This member closes the long side of a welded conveyor frame and bolts it to the chassis of a pallet vehicle. We need 240 a year.

Datum: its outer face, mid-length, heights from the floor. The chassis rail's top is at 290, from 48 to 118 mm inward, with M12 nuts at X ±280 and ±700, 92 mm inward. End plates are welded on at X ±754. Conveyor beams are welded inside at X ±485 and stand above the rail; each brings down up to 6 kN. The deck's underside is at 448.

Thin covers lie on the outer face, held by M4 screws at (±255, 312 and 400), (±485, 350 and 412), (±567, 312), (±630, 329 and 400) and (±710, 312).

An optical sensor, 66 mm wide, stands 20 to 60 mm inward and looks out through a 42 x 21 mm oval at height 316. Its M4 screws are at X ±42, 40 mm inward.

An angle does both jobs: the upright takes the covers and the lower flange sits on the rail. It is laser-cut from 4 mm S235 with one bend, 1,508 mm long, to fit between the end plates.

The flange is 118 mm wide, so it covers the rail's top to its inner edge. The beams stand on it directly above the rail, so their 6 kN passes straight down and barely bends the angle. Four 13.5 mm holes take the M12 screws.

The upright ends at 445, 3 mm under the deck, so weld scatter can't lift the deck. Cover and sensor screws thread straight into the 4 mm sheet, which saves loose nuts.

For the sensor, a 56 mm wide window is cut through the bend, up to about 331 and 22 mm into the flange. It clears the oval all round and leaves the flange whole where the sensor's screws go.

The model, in CadQuery:

```python
"""Side member."""

import cadquery as cq

HALF_LENGTH = 760
CHASSIS_HALF, MODULE_HALF = 610, 660
CHASSIS_TOP = 290
DECK_Z = 450
SKIN = 2
CLEAR = {3: 3.4, 4: 4.5, 5: 5.5, 6: 6.6, 8: 9, 10: 11, 12: 13.5}  # ISO 273 clearance holes
RAIL_FLANGE = 70
MODULE_BOLTS = [(x, 44) for x in (-700, -280, 280, 700)]
OVAL = (42, 21)
MEMBER_T = 4
MEMBER_BEND = 4
MEMBER_OUT = MODULE_HALF - SKIN
MEMBER_END = HALF_LENGTH - SKIN - MEMBER_T
BEAM_TOP = DECK_Z - SKIN
MEMBER_LIP = BEAM_TOP - 3
COVER_SCREWS = [(s * x, z) for s in (-1, 1) for x, z in ((255, 400), (255, 312), (485, 412), (485, 350))]
CORNER_SCREWS = [(630, 400), (630, 329), (567, 312), (710, 312)]
LINK_Z = 316


def holes(plane, points, d, depth):
    """Holes at points of a plane, so deep to both sides of it."""
    return plane.pushPoints(points).circle(d / 2).extrude(depth, both=True)


def both_sides(points):
    return [(s * a, b) for s in (-1, 1) for a, b in points]


MEMBER_BOLTS = [(x, y + MEMBER_OUT - CHASSIS_HALF) for x, y in MODULE_BOLTS]
MEMBER_FLANGE = MEMBER_OUT - CHASSIS_HALF + RAIL_FLANGE
LINK_SCREWS = [(-42, 40), (42, 40)]

bend_out = MEMBER_BEND + MEMBER_T
flange_plane = cq.Workplane("XY", origin=(0, 0, CHASSIS_TOP))

member = (
    cq.Workplane("YZ")
    .moveTo(0, MEMBER_LIP)
    .lineTo(0, CHASSIS_TOP + bend_out)
    .tangentArcPoint((bend_out, CHASSIS_TOP), relative=False)
    .lineTo(MEMBER_FLANGE, CHASSIS_TOP)
    .lineTo(MEMBER_FLANGE, CHASSIS_TOP + MEMBER_T)
    .lineTo(bend_out, CHASSIS_TOP + MEMBER_T)
    .tangentArcPoint((MEMBER_T, CHASSIS_TOP + bend_out), relative=False)
    .lineTo(MEMBER_T, MEMBER_LIP)
    .close()
    .extrude(MEMBER_END, both=True)
    # the optical link looks through
    .cut(flange_plane.box(OVAL[0] + 14, 44, 2 * (LINK_Z - CHASSIS_TOP) + OVAL[1] + 10))
    .cut(holes(cq.Workplane("XZ"), COVER_SCREWS + both_sides(CORNER_SCREWS), 4, MEMBER_T))
    .cut(holes(flange_plane, MEMBER_BOLTS, CLEAR[12], MEMBER_T))
    .cut(holes(flange_plane, LINK_SCREWS, 4, MEMBER_T))
)

result = member
```
